- Gives a granite column a metal thread for the M12 bolts that clamp it to its neighbours.
- Bolts enter 29 mm below the joint face at the column's foot and 22 mm at its head. They must not touch bottom.
- Each is tightened to 35 N m, and may be slackened and tightened again when the machine is squared.
- The joint faces are lapped stone and must bear on each other, so nothing may stand proud.
- Room: the column's nearest side is 19 mm from the bolt's axis, and the nearest other hole's edge 17 mm.
- Indoor use, with wet lapping after fitting.
- 480 a year.

Tightening pulls with 35 / (0.2 x 0.012) = 14.6 kN, and the joint between metal and stone has to hold that. I bond the insert with epoxy and keep the shear below 5 MPa. A cylinder of 19.8 x 50 has about 3,050 mm² between its chamfers, which gives 4.8 MPa. Three grooves, 3 wide and 0.8 deep, key it into the epoxy.

The thread is 33 deep, 4 more than the longest bolt reaches. The hole is blind and leaves more than 8 mm of floor, so epoxy cannot rise into the thread from below.

Stainless 303 turns and taps cleanly and does not rust during wet lapping. The piece is turned, grooved and tapped from bar, then faced to length. Chamfers of 0.5 at both ends ease it into its hole and start the bolt.

The part in FreeCAD (millimetres):

```python
"""Insert M12. Origin: the middle of its outer face, which sits 0.3 inside the column's joint face; the insert runs down from there."""

import math
import FreeCAD as App
import Part
from FreeCAD import Vector

LEAD_IN = 0.5  # chamfer on turned ends and the thread's mouth
DRILL_POINT = 118


class Insert:
    def __init__(self, thread, pitch, tap_drill, d, length, thread_depth, groove_w, groove_depth, lead_in=LEAD_IN):
        self.thread = thread
        self.pitch = pitch
        self.tap_drill = tap_drill
        self.d = d
        self.length = length
        self.thread_depth = thread_depth
        self.groove_w = groove_w
        self.groove_depth = groove_depth
        self.lead_in = lead_in


INSERTS = {
    "Insert M4": Insert(4, 0.7, 3.3, 9.8, 16, 11, 2, 0.6),
    "Insert M5": Insert(5, 0.8, 4.2, 11.8, 20, 14, 2, 0.8),
    "Insert M6": Insert(6, 1, 5, 12.8, 27, 17, 2, 0.8),
    "Slim insert M6": Insert(6, 1, 5, 10.8, 30, 17, 2, 0.5),
    "Insert M12": Insert(12, 1.75, 10.2, 19.8, 50, 33, 3, 0.8),
    "Insert M16": Insert(16, 2, 14, 29.8, 60, 44, 3, 1.5, lead_in=1.5),
}
INSERT_GROOVES = 3
TAP_RUNOUT = 3  # pitches drilled below the thread


def point_length(d):
    """Length of a twist drill's point."""
    return d / 2 / math.tan(math.radians(DRILL_POINT / 2))


def bond_grooves(d, length, width, depth, count):
    """Rings that cut the evenly spaced grooves that key a piece into its epoxy."""
    grooves = []
    for i in range(1, count + 1):
        base = Vector(0, 0, -i * length / (count + 1) - width / 2)
        outer = Part.makeCylinder(d / 2 + depth, width, base)
        inner = Part.makeCylinder(d / 2 - depth, width, base)
        grooves.append(outer.cut(inner))
    return grooves


size = INSERTS["Insert M12"]

drilled = size.thread_depth + TAP_RUNOUT * size.pitch
body = Part.makeCylinder(size.d / 2, size.length, Vector(0, 0, -size.length))
body = body.makeChamfer(LEAD_IN, [e for e in body.Edges if isinstance(e.Curve, Part.Circle)])
for groove in bond_grooves(size.d, size.length, size.groove_w, size.groove_depth, INSERT_GROOVES):
    body = body.cut(groove)

# blind tapped hole
point = point_length(size.tap_drill)
hole = Part.makeCone(0, size.tap_drill / 2, point, Vector(0, 0, -drilled - point))
hole = hole.multiFuse([
    Part.makeCylinder(size.tap_drill / 2, drilled - size.thread_depth, Vector(0, 0, -drilled)),
    Part.makeCylinder(size.thread / 2, size.thread_depth - size.lead_in, Vector(0, 0, -size.thread_depth)),
    Part.makeCone(size.thread / 2, size.thread / 2 + size.lead_in, size.lead_in, Vector(0, 0, -size.lead_in)),
])

result = body.cut(hole)
Part.show(result)
```
